On each side of a driverless load carrier, a swinging arm shares the weight between a drive wheel and a castor. Datum: the floor under the wheel's axle, in the arm's middle plane; z is up.

- Wheel reducer at x 0, z 100: 110 mm pilot, six M8 on a 128 mm circle, the first level with the axle.
- Pivot tube, 45 mm outside, at x -280, z 75.
- Castor seat plate: underside at z 116, inner end at x -505. Castor axis at x -610, 91 mm outboard; its wheels sweep a 202 mm circle, up to z 90, but under the arm only to z 83.
- Loads: wheel 5.4 kN, 94 mm outboard; castor 4.4 kN, whose contact can swing 50 mm further out.
- Swing: castor end down 2.6 degrees, wheel end down 3. Rubber pads 10 mm high and 50 long, at x -490 and 121, end it on a floor at z 33, which is open from x -92 to 92 for wheel and reducer. A solid stop must follow within 0.3 degrees.
- Plate overhead at z 214; lugs 30 mm long at x -560, -100 and 100, and the end wall's edge at x -630, hang down to z 181. The arm slides in under them from the castor's end, lifted 11 mm to pass the pads.
- 400 a year, dry halls.

The arm joins castor, pivot and wheel in a row, so it is a flat 20 mm S355 plate, laser-cut. A casting would need a pattern and gain little.

Twist sets the thickness. The castor gives 4.4 kN x 141 mm = 620 N m. Just past the seat plate the arm is 63 mm deep, which makes about 92 MPa of shear. With 35 MPa of bending that is about 165 MPa combined, against a yield of 345 at this thickness.

A ring round the 110 mm bore leaves 12 mm of metal above and below it and takes the six M8 threads. The head thins to 20 mm at its tip, because the castor's wheels swing under it.

The underside is cut at the swing angles, so that it lies flat on each pad at the end of travel. Beside each pad an 18 mm heel reaches lower and meets the floor plate 0.3 degrees later. The tube's hole is 45.3 mm, for welding. The reducer's pilot is milled after that, since welding would pull it out of round.

CAD program (FreeCAD, mm):

```python
"""Rocker arm. Origin on the floor under the axle, at the middle of the plate. Drawn lying flat: Y is up, and Z runs through the plate. A ring holds the reducer, and the head clears the castor's wheels."""

import math
import FreeCAD as App
import Part
from FreeCAD import Vector

CLEARANCE = 25  # above the floor
FLOOR_T = 8
FLOOR_Z = CLEARANCE + FLOOR_T
CASTOR_H = 116
WHEEL_D = 200
AXLE_Z = WHEEL_D / 2
ARM_T = 20
PIVOT_X = -280
PIVOT_Z = 75
ARM_HEAD = -650
ARM_RING = 67
ROCK = (-2.6, 3)  # as far as the pads: the drive wheel stands 20 mm over or 23 mm under the line from the arm's castor to the carrier's own castor at x 610; crest and foot of a 5% ramp take 15
PAD_SQUASH = 0.3  # degrees more, until a heel of the arm stands on the floor plate
STOP_PAD = (50, 18)
STOP_PAD_T = 10
STOP_PAD_XS = (-490, 121)
HEEL_L = 18
TUBE_D = 45
REDUCER_PILOT = 110
REDUCER_CIRCLE = 128


def ring(d, count, start=0):
    return [(d / 2 * math.cos(math.radians(start + k * 360 / count)), d / 2 * math.sin(math.radians(start + k * 360 / count))) for k in range(count)]


def on(place, spots):
    """Spots moved to a place in the plate's plane."""
    return [(place[0] + x, place[1] + y) for x, y in spots]


def sole(x, z=FLOOR_Z + STOP_PAD_T, more=0):
    """A point of the rocker arm's underside, which lies flat at the height z at the end of its swing, or so many degrees more."""
    swing = math.radians(abs(ROCK[x > PIVOT_X]) + more)
    return (x, PIVOT_Z - (PIVOT_Z - z) / math.cos(swing) + abs(x - PIVOT_X) * math.tan(swing))


def over_pad(x):
    """The underside over the stop pad at x, and the steel heel beside it."""
    x0, x1 = x - STOP_PAD[0] / 2 - 5, x + STOP_PAD[0] / 2 + 5
    return [sole(x0), sole(x1), *(sole(x1 + 6 + toe, FLOOR_Z, PAD_SQUASH) for toe in (0, HEEL_L))]


def bore(d, z0, z1, at):
    return [Part.makeCylinder(d / 2, z1 - z0, Vector(x, y, z0)) for x, y in at]


def outline_of(points, z, r):
    """A closed outline at the height z, with its corners rounded to r."""
    corners = [Vector(x, y, z) for x, y in points]
    arcs = []
    for i, corner in enumerate(corners):
        back = (corners[i - 1] - corner).normalize()
        ahead = (corners[(i + 1) % len(corners)] - corner).normalize()
        half = back.getAngle(ahead) / 2
        reach = r / math.tan(half)
        middle = corner + (back + ahead).normalize() * (r / math.sin(half) - r)
        arcs.append((corner + back * reach, middle, corner + ahead * reach))
    edges = []
    for i, arc in enumerate(arcs):
        edges.append(Part.Arc(*arc).toShape())
        edges.append(Part.LineSegment(arc[2], arcs[(i + 1) % len(arcs)][0]).toShape())
    return Part.Wire(edges)


def plate(points, z0, z1, r):
    return Part.Face(outline_of(points, z0, r)).extrude(Vector(0, 0, z1 - z0))


flat, low, high = 44, AXLE_Z - ARM_RING, AXLE_Z + ARM_RING
neck, tail = (over_pad(x) for x in STOP_PAD_XS)
under = [(ARM_HEAD, CASTOR_H - 20), (-545, CASTOR_H - 34), *neck, sole(neck[-1][0] + 8), sole(PIVOT_X - 55), (PIVOT_X - 20, low + 3), (PIVOT_X + 20, low + 3), sole(PIVOT_X + 55), sole(-82),
         (-flat, low), (flat, low), *tail]
over = [(tail[-1][0], 90), (82, 132), (flat, high), (-flat, high), (-82, 132), (-400, 122), (-440, CASTOR_H), (ARM_HEAD, CASTOR_H)]

part = plate(under + over, -ARM_T / 2, ARM_T / 2, r=5)
holes = bore(REDUCER_PILOT, -ARM_T, ARM_T, [(0, AXLE_Z)])
holes += bore(TUBE_D + 0.3, -ARM_T, ARM_T, [(PIVOT_X, PIVOT_Z)])
holes += bore(8, -ARM_T, ARM_T, on((0, AXLE_Z), ring(REDUCER_CIRCLE, 6)))

result = part.cut(holes)
Part.show(result)
```
